We need the rear end of a servo motor: it holds the rear bearing, the encoder and the power connector's box. Z is 0 at the frame's rear face and grows rearward; Y points up to the connectors.

- Frame: spigot 126.5 x 4.4 with O-ring; M5 threads at (58.5, 34.5) and each quarter turn; 6 mm dowel at (-58.5, 34).
- Bearing 47 x 14 at Z 6.5 to 20.5, with a wave washer in 2 mm behind it. The outer ring must slide with heat but not creep round. Load 291 N radial, 146 N axial.
- Encoder: face at Z 26.5, pilot 32.5 x 3.9 with O-ring, four M4 at radius 45, 55° and each quarter turn.
- Box: seat at Y 69, centred on X -13.5; M3 screws 25.3 either side, at Z 4.7 and 22.9; locating peg 5.5 x 2.5 at X -36, Z 13.8; gasket 36 x 21 outside, 30 x 15 inside, centred at Z 13.8.
- A plug 15.5 x 5 goes down to a header at X -11, Z 15; an M4 earth terminal is reached from above.
- Winding board: 116 outside, 64 bore, to Z 11.1; header to Z 18.1.
- The motor's mounting bolts, four M8 on a 145 circle at 45° and each quarter turn, go in from behind past the corners.

IP67. 20,000 a year.

Three neighbours meet here on different faces, with a hollow inside and a shaft for the plug from above. I die-cast it in A380 with a slide for that well, then turn and mill the seats.

- The hollow reaches Z 22.5, which clears the board and header and leaves a 4 mm end wall. Four ribs tie the bearing hub to the rim, with bosses for the encoder's screws.
- The hub is 55 across, so it passes inside the board's 64 bore with 4 mm of wall round the bearing.
- The bearing seat is 47.02, so the outer ring slides. An O-ring in a groove at Z 12.5 stops it from creeping.
- The well is 30 x 15 at the top. Lower down it narrows beside a ledge at Y 64.5, which takes the earth screw within a driver's reach and still lets the plug pass.
- A pocket beside the well takes the box's peg and keeps that corner's walls even.

The part in CadQuery (millimetres):

```python
"""Rear bracket. Z counts from the motor's mounting face: the frame's rear face, Z 0 in the brief, is at 97.5 here. X and Y are the brief's."""

import math
import cadquery as cq

STOCK = 0.5  # on cast faces that are machined
DRAFT, CORE_DRAFT, DEEP_CORE_DRAFT, CAST_R, RIB_R = 1, 4, 2.5, 1.5, 0.8
LEAD = 0.5  # lead-in chamfer
PITCH = {2.5: 0.45, 3: 0.5, 4: 0.7, 5: 0.8, 10: 1.25}
CLEARANCE = {2.5: 2.7, 3: 3.4, 4: 4.5, 5: 5.5}
GROOVE_W = 2
GROOVE_DEPTH = 1.15
FRAME_REAR = 97.5
BODY_END = 124
FLANGE = 130
RELIEF, RELIEF_R, EDGE_R = 43, 10, 1.5  # 7.55 of room round each of the motor's mounting bolts: an ISO 4762 M8 head on its ISO 7092 washer
TIE_AT = (58.5, 34.5)  # bracket screws, repeated at each quarter turn
LOBE_AT = (58.5, -34)  # cored holes in the other four lobes; the one at (-58.5, 34) takes the dowel
TIE_SCREW = 5
SPIGOT_D = 126.5
SPIGOT_L = 4.4
DOWEL_D = 6
DOWEL_HOLE = 5.5
DOWEL_CORE = 5.6
DOWEL_PLAY = 0.2
HOLLOW = 62.9
RIB_T = 3
REAR_BEARING = (20, 47, 14, 28.6)
FLOAT_PLAY, CREEP_GROOVE_Z = 0.02, 110  # G7: the rear outer ring slides down to -20 C, and a greased O-ring round it keeps it from creeping when hot
TOWER_X, TOWER_W, TOWER_TOP, TOWER_STEP = -13.5, 59, 69, 0.3
REAR_FLOOR, REAR_HUB, REAR_HUB_FACE, REAR_RIB_TOP, REAR_BOSS, REAR_BOSS_TOP = 120, 27.5, 102.5, 113, 8.5, 111
WELL_W, WELL_L, LEDGE_W, LEDGE_Y, LEDGE_DEPTH = 30, 15, 8.5, 64.5, 10  # way for the power plug, central between the box screws, and the earth's ledge
TOWER_POCKET_X, TOWER_POCKET_W, TOWER_POCKET_L, TOWER_POCKET_Y = -36, 7, 11, 62.5
EARTH_AT = (-24, 113.5)
EARTH_SCREW = 4
ENCODER_PILOT, ENCODER_THREAD = 32.5, 9.6
BOX_SCREW = 3
BOX_SCREW_Z = (102.2, 120.4)
BOX_SCREW_X = 25.3
BOX_THREAD = 4.8
WELL_Z = sum(BOX_SCREW_Z) / 2
MOUNT_R = 45
MOUNT_ANGLE = 55
MOUNT_SCREW = 4


def slope(angle):
    return math.tan(math.radians(angle))


def polar(r, angle):
    return r * math.cos(math.radians(angle)), r * math.sin(math.radians(angle))


def quarters(x, y):
    return [(x, y), (-y, x), (-x, -y), (y, -x)]


TIES = quarters(*TIE_AT)
LOBES = quarters(*LOBE_AT)
REAR_DOWEL = LOBES[2]
MOUNT_HOLES = quarters(*polar(MOUNT_R, MOUNT_ANGLE))
TOWER_HOLES = [(z, TOWER_X + side * BOX_SCREW_X) for z in BOX_SCREW_Z for side in (-1, 1)]


def level(z):
    return cq.Workplane("XY", origin=(0, 0, z))


def topside(y):
    """The plane at height y, looking up: its x is the motor's Z, its y the motor's X."""
    return cq.Workplane(cq.Plane(origin=(0, y, 0), xDir=(0, 0, 1), normal=(0, 1, 0)))


def turned(*points):
    """A closed outline of (radius, z), revolved about Z."""
    return cq.Workplane("XZ").polyline(points).close().revolve(360, (0, 0, 0), (0, 1, 0))


def repeated(solid, points, z):
    """Copies of a solid at these points of the level z."""
    return level(z).pushPoints(points).eachpoint(lambda loc: solid.moved(loc), True)


def drill_depth(d, thread):
    """Full-diameter depth of the core hole under a blind thread."""
    return thread + 2 * PITCH[d]


def blind_hole(d, depth, core=None, core_depth=None):
    """A hole down from z = 0 that ends in the drill's point; with a core, a tapped one."""
    r, floor = (core or d) / 2, core_depth or depth
    steps = [(d / 2, -depth), (r, -depth)] if core else []
    return turned((0, 0), (d / 2, 0), *steps, (r, -floor), (0, -floor - r / slope(59))).val()


def tapped_hole(d, thread):
    return blind_hole(d, thread, d - PITCH[d], drill_depth(d, thread))


def recess(face, way):
    """A bracket's seat for the frame's spigot, from its mouth inward."""
    r, depth = SPIGOT_D / 2, SPIGOT_L + 0.3
    return [(r + 0.4, face), (r, face + way * 0.8), (r, face + way * depth), (r - 0.8, face + way * (depth + 0.8))]


def body_outline(tower):
    """The square with relieved corners that frame and brackets share; tower: the height of the lead tower."""
    a, b = FLANGE / 2, RELIEF
    left, right = TOWER_X - TOWER_W / 2, TOWER_X + TOWER_W / 2  # the tower's left side is flush with the relief
    points = [(a, -b), (a, b), (b, b), (b, a), (right, a), (right, tower), (left, tower),
              (-b, b), (-a, b), (-a, -b), (-b, -b), (-b, -a), (b, -a), (b, -b), (a, -b)]
    return (
        cq.Sketch()
        .polygon(points)
        .vertices(cq.selectors.BoxSelector((-b - 1, -b - 1, -1), (b + 1, b + 1, 1)))
        .fillet(RELIEF_R)
        .reset()
        .vertices("<X or >X or <Y or >XY")
        .fillet(EDGE_R)
        .reset()
    )


def cored_pocket(y, depth, at, length, width, radius, draft):
    """A drafted pocket with rounded corners, down from height y."""
    outline = cq.Sketch().rect(length, width).vertices().fillet(radius).reset()
    return topside(y).center(*at).placeSketch(outline).extrude(-depth, taper=draft)


REAR_RECESS = recess(FRAME_REAR, 1)
REAR_SEAT_R = (REAR_BEARING[1] + FLOAT_PLAY) / 2
REAR_SEAT = [(REAR_SEAT_R + LEAD, REAR_HUB_FACE), (REAR_SEAT_R, REAR_HUB_FACE + LEAD), (REAR_SEAT_R, REAR_FLOOR),
             (ENCODER_PILOT / 2, REAR_FLOOR), (ENCODER_PILOT / 2, BODY_END - 2 * LEAD), (ENCODER_PILOT / 2 + LEAD, BODY_END)]


def rear_hollow():
    """The room round the rear bearing's hub."""
    front, core = FRAME_REAR - STOCK, slope(DEEP_CORE_DRAFT)
    room = turned(
        (0, front), (HOLLOW, front), (HOLLOW - core * (REAR_FLOOR - front), REAR_FLOOR),
        (REAR_HUB + core * (REAR_FLOOR - REAR_HUB_FACE), REAR_FLOOR), (REAR_HUB, REAR_HUB_FACE), (0, REAR_HUB_FACE),
    ).faces(">Z").edges().fillet(CAST_R)
    # Ribs, with bosses for the encoder's screws
    ribs = (
        level(REAR_FLOOR + 1)
        .polarArray((REAR_HUB + HOLLOW) / 2 - 0.5, MOUNT_ANGLE, 360, 4)
        .rect(HOLLOW - REAR_HUB + 2, RIB_T + 0.5)
        .extrude(REAR_RIB_TOP - REAR_FLOOR - 1, taper=DEEP_CORE_DRAFT)
    )
    height = REAR_FLOOR - REAR_BOSS_TOP
    boss = cq.Solid.makeCone(REAR_BOSS / 2, REAR_BOSS / 2 + core * height, height)
    return (
        room.cut(ribs)
        .cut(repeated(boss, MOUNT_HOLES, REAR_BOSS_TOP))
        .faces(">Z").edges()
        .filter(lambda e: e.geomType() == "LINE" or e.radius() < REAR_BOSS)
        .fillet(RIB_R)
    )


def lead_well():
    """The way up through the tower, with a ledge for the earth screw."""
    top, narrower = TOWER_TOP + 2 * STOCK, 0.3
    mouth = cored_pocket(top, top - LEDGE_Y, (WELL_Z, TOWER_X), WELL_L, WELL_W, 2.5, DEEP_CORE_DRAFT)
    return mouth.union(
        cored_pocket(LEDGE_Y, LEDGE_DEPTH, (WELL_Z, TOWER_X + LEDGE_W / 2 - narrower),
                     WELL_L - 2 * narrower, WELL_W - LEDGE_W, 2.2, DEEP_CORE_DRAFT)
    )


def tower_pocket():
    """It keeps the walls of the tower's corner even, under the foot of the box."""
    top = TOWER_TOP + 2 * STOCK
    return cored_pocket(top, top - TOWER_POCKET_Y, (WELL_Z, TOWER_POCKET_X), TOWER_POCKET_L, TOWER_POCKET_W, 2, CORE_DRAFT)


def rear_casting():
    face, back = FRAME_REAR - STOCK, BODY_END + STOCK
    # the tower's back stays as cast, a step under the turned face
    step = level(BODY_END - TOWER_STEP).center(0, FLANGE).rect(FLANGE, FLANGE).extrude(2 * STOCK)
    # Cored lobes
    lobe = cq.Solid.makeCone(DOWEL_CORE / 2 - 0.1, DOWEL_CORE / 2 - 0.8, REAR_FLOOR - face)
    return (
        level(face)
        .placeSketch(body_outline(TOWER_TOP + 2 * STOCK))
        .extrude(back - face, taper=DRAFT)
        .cut(step)
        .cut(rear_hollow())
        .cut(lead_well())
        .cut(tower_pocket())
        .cut(repeated(lobe, LOBES, face))
    )


# Turned faces: spigot recess, bearing seat with the back, creep groove
spigot_cut = turned((HOLLOW - 2, 90), (HOLLOW - 2, REAR_RECESS[-1][1]), *REAR_RECESS[::-1], (FLANGE, FRAME_REAR), (FLANGE, 90))
seat_cut = turned((0, REAR_HUB_FACE), *REAR_SEAT, (FLANGE, BODY_END), (FLANGE, 130), (0, 130))
creep_groove = (
    level(CREEP_GROOVE_Z)
    .circle(REAR_BEARING[1] / 2 + GROOVE_DEPTH)
    .circle(REAR_BEARING[1] / 2)
    .extrude(GROOVE_W)
)
tower_face = topside(TOWER_TOP).rect(2 * FLANGE, 2 * FLANGE).extrude(4 * STOCK)

# Screw and dowel holes
tie_holes = level(FRAME_REAR).pushPoints(TIES).circle(CLEARANCE[TIE_SCREW] / 2).extrude(BODY_END - FRAME_REAR)
dowel_hole = blind_hole(DOWEL_D + DOWEL_PLAY, DOWEL_HOLE).moved(cq.Location((0, 0, 0), (1, 0, 0), 180))
box_threads = topside(TOWER_TOP).pushPoints(TOWER_HOLES).circle(BOX_SCREW / 2).extrude(-BOX_THREAD)
box_cores = (
    topside(TOWER_TOP)
    .pushPoints(TOWER_HOLES)
    .circle((BOX_SCREW - PITCH[BOX_SCREW]) / 2)
    .extrude(-drill_depth(BOX_SCREW, BOX_THREAD))
)
earth_hole = topside(LEDGE_Y).center(EARTH_AT[1], EARTH_AT[0]).circle(EARTH_SCREW / 2).extrude(-(LEDGE_DEPTH + 3))

result = (
    rear_casting()
    .cut(spigot_cut)
    .cut(seat_cut)
    .cut(creep_groove)
    .cut(tower_face)
    .cut(tie_holes)
    .cut(repeated(dowel_hole, [REAR_DOWEL], FRAME_REAR))
    .cut(repeated(tapped_hole(MOUNT_SCREW, ENCODER_THREAD), MOUNT_HOLES, BODY_END))
    .cut(box_threads)
    .cut(box_cores)
    .cut(earth_hole)
)
```
